Job: carry the front end of a 15 kg battery cage that swings ±82° inside a hull, fix the cage lengthways, and turn an angle sensor.

All distances run forward from the cage's front plate.
- Plate: 4 mm thick, 22 mm bore, four M4 screws from behind on a 33 mm circle.
- A fixed gear with a 28.5 mm bore surrounds the shaft from 7 mm on.
- Bearing 6804, 20 × 32 × 7 mm, from 24 to 31 mm. Its outer ring is clamped.
- Beyond it the housing opens to 29 mm.
- Sensor: a fixed potentiometer whose 6 mm shaft, with a flat, points back at the cage and ends at 36 mm. It needs a grip without play.

Loads are 370 N sideways and 150 N lengthways with the hull on end. 30 a year; the sensor must come off for service.

Since this bearing locates the cage, its inner ring needs a stop on both sides. A 23 mm shoulder ends at 24 mm, and a standard circlip for a 20 mm shaft sits in a groove right after the bearing, at 31 mm. The circlip passes through the housing's 29 mm opening.

The shoulder also carries the shaft through the gear, with 2.7 mm of air all round. At the flange, 370 N with a 22.5 mm lever bends it to about 7 MPa, so a solid shaft of stainless 303 has ample strength.

Past the journal the shaft steps down to a 14 mm nose that ends at 43 mm. A reamed 6.05 mm hole in it takes 7 mm of the sensor's shaft, and an M3 set screw at 39 mm presses on the flat, which removes play and lets the sensor go again. Journal and sensor hole are cut in one chucking, so the potentiometer isn't pushed sideways as the cage turns.

CAD program (CadQuery, mm):

```python
"""Front stub."""

import math
import cadquery as cq

FORE = 1310
BREAK = 0.5  # lead-in chamfer

SPIGOT_L = 36
WHEEL_FLANGE = 8
BEARING_6804 = (20, 32, 7)
BEARING_LIP = 3
FRONT_WHEEL_X = FORE + SPIGOT_L + WHEEL_FLANGE
CLIP_GROOVE_D = 19
CLIP_SLOT = 1.3
CLIP_END = 3.5
JOURNAL_R = BEARING_6804[0] / 2 + 0.005
FRONT_PLATE_T = 4
FRONT_PLATE_X = 1316
STUB_PILOT_R, STUB_FLANGE_R, STUB_FLANGE_T, STUB_SHOULDER_R, STUB_SCREW_R = 11, 22, 5, 11.5, 16.5
STUB_NOSE_R = 7
STUB_NOSE_L = 12
FRONT_STUB_X = FRONT_PLATE_X + FRONT_PLATE_T
FRONT_REACH = FRONT_WHEEL_X - FRONT_STUB_X - BEARING_LIP


def stub(reach, beyond=0):
    """Pilot, flange, shoulder and a journal 20 k5 for a bearing that ends at reach."""
    shoulder, end = reach - BEARING_6804[2], reach + beyond
    return [(STUB_PILOT_R - BREAK, -3.5), (STUB_PILOT_R - 0.02, -3), (STUB_PILOT_R - 0.02, 0), (STUB_FLANGE_R, 0), (STUB_FLANGE_R, STUB_FLANGE_T), (STUB_SHOULDER_R, STUB_FLANGE_T),
            (STUB_SHOULDER_R, shoulder), (JOURNAL_R, shoulder), (JOURNAL_R, end - BREAK), (JOURNAL_R - BREAK, end)]


NOSE_END = FRONT_REACH + STUB_NOSE_L
POT_SCREW_X = FRONT_REACH + 8
BORE_D, BORE_REAM, BORE_DEPTH = 5.8, 6.05, 10

outside = stub(FRONT_REACH, CLIP_END) + [
    (STUB_NOSE_R, FRONT_REACH + CLIP_END),
    (STUB_NOSE_R, NOSE_END - BREAK),
    (STUB_NOSE_R - BREAK, NOSE_END),
]
body = (
    cq.Workplane("XZ")
    .polyline([(0, -3.5), *outside, (0, NOSE_END)])
    .close()
    .revolve(360, (0, 0, 0), (0, 1, 0))
)

# circlip groove
groove = (
    cq.Workplane("XY", origin=(0, 0, FRONT_REACH))
    .circle(JOURNAL_R + 1)
    .circle(CLIP_GROOVE_D / 2)
    .extrude(CLIP_SLOT)
)

# reamed bore in the nose, with the drill's point at its bottom
bottom = NOSE_END - BORE_DEPTH
bore = (
    cq.Workplane("XZ")
    .polyline([
        (0, NOSE_END),
        (BORE_REAM / 2, NOSE_END),
        (BORE_REAM / 2, bottom + 0.5),
        (BORE_D / 2, bottom + 0.5),
        (BORE_D / 2, bottom),
        (0, bottom - BORE_D / 2 / math.tan(math.radians(59))),
    ])
    .close()
    .revolve(360, (0, 0, 0), (0, 1, 0))
)

# M4 flange screws and M3 pot screw; a thread is plain, at its major diameter
flange_screws = (
    cq.Workplane("XY")
    .polarArray(STUB_SCREW_R, 45, 360, 4)
    .circle(4 / 2)
    .extrude(STUB_FLANGE_T + 1.5)
)
pot_screw = (
    cq.Workplane("XZ", origin=(0, 0, POT_SCREW_X))
    .circle(3 / 2)
    .extrude(-(STUB_NOSE_R + 1))
)

result = body.cut(groove).cut(bore).cut(flange_screws).cut(pot_screw)
```
